In a servo's gear train this wheel takes 0.33 N·m at stall from an 8-tooth hardened pinion (module 0.3, 25°, shift +0.35, 1.7 mm long) at 5.4 mm centres, with a reduction of 3.5 : 1. It hands the torque to a second pinion on its own axis, whose nine teeth (module 0.3, 25°, shift +0.4) are turned down to 2.7 mm over a length of 1.7 mm, up to a shoulder; the wheel comes on from below. From that shoulder, another wheel runs 0.4 mm above, and a bush flange lies 1.95 mm below. A 3.4 mm shaft stands 6.3 mm from the axis. The gears run greased in a closed case. 5,000 a year.

The ratio asks for 28 teeth, which come to 8.8 mm over the tips and pass the neighbouring shaft with 0.2 mm to spare. The width is 1.7 mm, the same as the driving pinion and the seat. The teeth push with 0.33 / 0.0042 = 79 N, so I hob the wheel from 16MnCr5 and case-harden it to 58 HRC.

There is no room for a key on a 2.7 mm seat, and the pinion's own teeth already make a good one. I broach the hole to their outline, 0.01 mm tight. Each of the nine teeth then carries only 330 / 1.22 / 9 = 30 N. The turned-down lands centre the wheel, and the hole's grooves end round to match them. The wheel is hobbed on an arbor in that same hole, so its teeth run true to the seat.

CAD program (CadQuery, mm):

```python
"""Third gear. Its lower face is on z = 0; the upper one, at z = 1.7, meets the pinion's shoulder."""

import math
import cadquery as cq

MESHES = [(0.15, 10, 48, 4.275), (0.15, 11, 61, 5.4), (0.3, 8, 28, 5.4), (0.3, 9, 33, 6.3)]
TOOTH_FORMS = [(20, 0.45, 0.9, 0.04), (20, 0.5, 0.95, 0.04), (25, 0.35, 0.85, 0.02), (25, 0.4, 0.85, 0.025)]
DEDENDUM, TIP_CLEARANCE = 1.25, 0.3  # in modules
THIRD_FACE, THIRD_SEAT_D = 1.7, 2.7  # on the third pinion's teeth, which are turned down to a shoulder; their ground lands centre it
PINION_PRESS = 0.01


def polar(r, degrees):
    return r * math.cos(math.radians(degrees)), r * math.sin(math.radians(degrees))


def involute(angle):
    return math.tan(angle) - angle


def gear_outline(module, teeth, pressure_angle, shift, tip, backlash=0.0):
    """Involute spur teeth with fully rounded roots, out to the radius tip, the first one on x."""
    alpha, pitch, step = math.radians(pressure_angle), module * teeth / 2, 360 / teeth
    base, root = pitch * math.cos(alpha), pitch + module * (shift - DEDENDUM)

    def half(r):  # half the angle that a tooth fills at this radius
        thickness = math.pi / 2 + 2 * shift * math.tan(alpha) - backlash / module
        return math.degrees(thickness / teeth + involute(alpha) - involute(math.acos(min(base / r, 1))))

    foot = max(base, root + 0.4 * root * math.radians(step - 2 * half(root + module / 2)))
    middle = foot + 0.4 * (tip - foot)
    outline = cq.Workplane("XY").moveTo(*polar(foot, -half(foot)))
    for k in range(teeth):
        a = k * step
        outline = (
            outline.threePointArc(polar(middle, a - half(middle)), polar(tip, a - half(tip)))
            .lineTo(*polar(tip, a + half(tip)))
            .threePointArc(polar(middle, a + half(middle)), polar(foot, a + half(foot)))
            .threePointArc(polar(root, a + step / 2), polar(foot, a + step - half(foot)))
        )
    return outline.close()


def pinion_form(mesh):
    """Module, teeth, pressure angle, shift, tip radius and backlash."""
    (module, teeth, *_), (angle, shift, addendum, _) = MESHES[mesh], TOOTH_FORMS[mesh]
    return module, teeth, angle, shift, module * (teeth / 2 + shift + addendum), 0


def wheel_form(mesh):
    """The same for the wheel, which is shifted to suit its pinion at their centre distance."""
    (module, pinion, teeth, centres), (angle, pinion_shift, _, backlash) = MESHES[mesh], TOOTH_FORMS[mesh]
    alpha = math.radians(angle)
    working = math.acos(module * (pinion + teeth) / 2 * math.cos(alpha) / centres)
    shift = (pinion + teeth) * (involute(working) - involute(alpha)) / (2 * math.tan(alpha)) - pinion_shift
    return module, teeth, angle, shift, centres - module * (pinion / 2 + pinion_shift - DEDENDUM + TIP_CLEARANCE), backlash


def third_seat():
    """The toothed hole of the third wheel, tight all round on its pinion's teeth; its grooves end round, like their lands."""
    module, teeth, angle, shift, tip, _ = pinion_form(3)
    grooves = gear_outline(module, teeth, angle, shift - PINION_PRESS / module / 2, tip).extrude(THIRD_FACE)
    lands = cq.Workplane("XY").circle((THIRD_SEAT_D - PINION_PRESS) / 2).extrude(THIRD_FACE)
    return grooves.intersect(lands)


wheel, hole = gear_outline(*wheel_form(2)), third_seat()
result = wheel.extrude(THIRD_FACE).cut(hole)
```
